Three equal clamps hold the end of a 13 mm wire rope on a hoist drum of 266 mm diameter. They follow the rope 14 degrees apart, each on one M10 bolt.

Take the bolt's axis at the drum's surface as datum. The rope's centre line is 15.5 mm away toward the drum's middle and 2 mm above the surface. The next turn lies 14 mm further on and must stay untouched. The rope runs in a turned recess. As the clamps follow the rope, it begins 7.8, 7.2 and 6.7 mm from their bolts. On the other side the drum ends after 11.7, 12.3 and 12.8 mm. The bolt's head and washer are 17.5 mm wide and 7 mm high together. All of it turns inside a casing whose wall is 23.5 mm above the drum's surface.

At least four turns stay wound. With friction of 0.1, 16.2 kN / e^(0.1 x 8 pi) leaves 1.3 kN for the three clamps. The rope is greased. Quantity: 6000 a year.

Four turns of rope take most of the pull, so three small clamps can share the last 1.3 kN. Each works as a lever. A heel 3 mm wide stands on the drum 7.5 mm behind the bolt, and a groove presses on the rope 15.5 mm in front of it. The rope then gets 7.5 / 23, about a third, of the bolt's force. Between heel and rope the underside stands 1.5 mm clear, so no force is lost on the drum.

The groove has a radius of 7 mm for the 13 mm rope. As the rope gives under the groove, the clamp tips on its heel and the nose sinks toward the next turn. A nose that ended 25 mm from the bolt would clear that turn by only 0.3 mm, and touch it once the rope gave by 0.2 mm. So the nose ends at 23 mm, with a rounded corner. This leaves 1.8 mm, and the rope can give by over 1.5 mm. A length of 32 mm round the drum nearly fills the 14 degree spacing.

The clamp is 14 mm high, but the bolt's seat is sunk 3 mm. The head then passes 5.5 mm inside the casing instead of 2.5 mm. A round seat of 18.5 mm diameter would break 0.25 mm through the clamp's back, which stands 9 mm behind the bolt, and leave feather edges that don't cast soundly. So the seat runs out through the back at its full width of 18.5 mm.

Investment casting in steel gives groove, heel and bolt hole in one go, with no machining at 6000 a year. The surface is blackened.

CAD program (CadQuery, mm):

```python
"""Rope clamp."""

import cadquery as cq

ROPE_D, ROPE_R, LEAD = 13, 135, 14  # LEAD is the pitch of the rope's turns on the drum
DRUM_D = 266
GROOVE_R = 7
ROPE_EXIT = -158
WOUND_TURNS = 25
ROPE_END = ROPE_EXIT + WOUND_TURNS * LEAD
CLAMP_AT = 207.5
CLAMP_H = 14
CLAMP_W = 32
CLAMP_HEEL = (-9, -6)
CLAMP_NOSE = 23  # it clears the rope's next turn by 1.8
CLAMP_SEAT, CLAMP_SEAT_D = 11, 18.5  # the bolts' heads are sunk, and pass 5.5 inside the shell

# Its heel stands on the drum, and its groove presses on the rope's last turn.
jaw, rope, (heel, sole) = ROPE_R + ROPE_D / 2 - DRUM_D / 2, CLAMP_AT - ROPE_END, CLAMP_HEEL

body = (
    cq.Workplane("XZ")
    .polyline([
        (heel, 0), (sole, 0), (sole, jaw - GROOVE_R), (rope, jaw - GROOVE_R),
        (rope, jaw - 2), (CLAMP_NOSE, jaw - 2), (CLAMP_NOSE, CLAMP_H), (heel, CLAMP_H),
    ])
    .close()
    .extrude(CLAMP_W / 2, both=True)
)
body = body.edges("|Y").edges(">X").edges("<Z").fillet(1)
body = body.edges("|Y").edges(">X").edges(">Z").fillet(3)
body = body.edges("|Y").edges("<X").edges(">Z").fillet(1)

groove = (
    cq.Workplane("XZ")
    .center(rope, jaw - GROOVE_R)
    .circle(GROOVE_R)
    .extrude(CLAMP_W, both=True)
)
bore = cq.Workplane("XY").circle(11 / 2).extrude(CLAMP_H)
seat = (
    cq.Workplane("XY", origin=(0, 0, CLAMP_SEAT))
    .center(heel, 0)
    .slot2D(CLAMP_SEAT_D - 2 * heel, CLAMP_SEAT_D)  # it runs out through the back at full width
    .extrude(CLAMP_H - CLAMP_SEAT)
    .faces("<Z")
    .edges()
    .fillet(0.5)
)

result = body.cut(groove).cut(bore).cut(seat)
```
